- Holds two satellite antennas on top of a rover's mast. Their spacing gives the heading, so they mustn't wag.
- Datum: the mast's centre line and the middle of its four top screws; x across, y forward.
- Mast: M5 threads at x = ±26, y = ±19. Its flat top ends 35 mm behind the datum.
- Antennas: at least 500 mm between centres. Each is screwed from below by two M3 screws at y = ±10, through a round ground plane of 112 mm.
- Antenna and ground plane weigh 160 g a side.
- The rover may be 800 mm wide, ground planes included.
- Rough ground, rain, branches. 20 a year.

A wider spacing gives a better heading, and the width limit allows up to 688 mm between centres. I set 586 mm, which leaves 51 mm a side against posts and branches.

A flat strip would be springy: 70 x 4 mm has only 373 mm⁴. Folding the rear edge down by 18 mm raises that more than tenfold for one bend. The flange hangs behind the mast's top, so the bar still sits flat on it. It is 524 mm long and stops where the ends begin to taper.

The ends narrow from 70 to 40 mm, as the bending there is small and the antennas are only about that wide. Overall the bar is 620 mm long.

It is laser cut from 4 mm 5052, which bends without cracking at a 4 mm inside radius. The 3.4 mm antenna holes are drilled, and the bar is anodised.

The part in CadQuery (millimetres):

```python
"""Antenna bar."""

import math

import cadquery as cq

CLEAR = {2: 2.4, 3: 3.4, 4: 4.5, 5: 5.5, 6: 6.6, 8: 9}
MAST_BOLT_X = 26
MAST_TOP_BOLTS = (-264, -226)
BAR_Y, BAR_W, BAR_T, BAR_FLANGE_L, BAR_FLANGE_H, BAR_L = -245, 70, 4, 524, 18, 620
ANTENNA_X = 293
ANTENNA_BOLTS = [(0, -10), (0, 10)]


def both_sides(half):
    return half + [(-x, y) for x, y in reversed(half)]


def flange(y, z, length, t, leg):
    """A right-angle bend of inside radius t, with a straight leg. y, z: where it starts, on the sheet's face that lies outside the bend."""
    c = math.sqrt(0.5)
    return (
        cq.Workplane("YZ")
        .moveTo(y, z)
        .threePointArc((y - 2 * t * c, z - 2 * t + 2 * t * c), (y - 2 * t, z - 2 * t))
        .lineTo(y - 2 * t, z - leg)
        .lineTo(y - t, z - leg)
        .lineTo(y - t, z - 2 * t)
        .threePointArc((y - t * c, z - 2 * t + t * c), (y, z - t))
        .close()
        .extrude(length / 2, both=True)
    )


t, half = BAR_T, [(BAR_FLANGE_L / 2, -BAR_W / 2), (BAR_L / 2, -20), (BAR_L / 2, 20), (BAR_FLANGE_L / 2, BAR_W / 2)]
bar = (
    cq.Workplane("XY")
    .polyline(both_sides(half))
    .close()
    .extrude(t)
    .edges("|Z")
    .edges("not <Y")
    .fillet(6)
)
bar = bar.union(flange(-BAR_W / 2, t, BAR_FLANGE_L, t, BAR_FLANGE_H))
bar = (
    bar.faces(">Z")
    .workplane(origin=(0, 0, t))
    .pushPoints([(side * MAST_BOLT_X, y - BAR_Y) for side in (-1, 1) for y in MAST_TOP_BOLTS])
    .hole(CLEAR[5], t)
    .faces(">Z")
    .workplane(origin=(0, 0, t))
    .pushPoints([(side * (ANTENNA_X + x), y) for side in (-1, 1) for x, y in ANTENNA_BOLTS])
    .hole(CLEAR[3], t)
)

result = bar
```
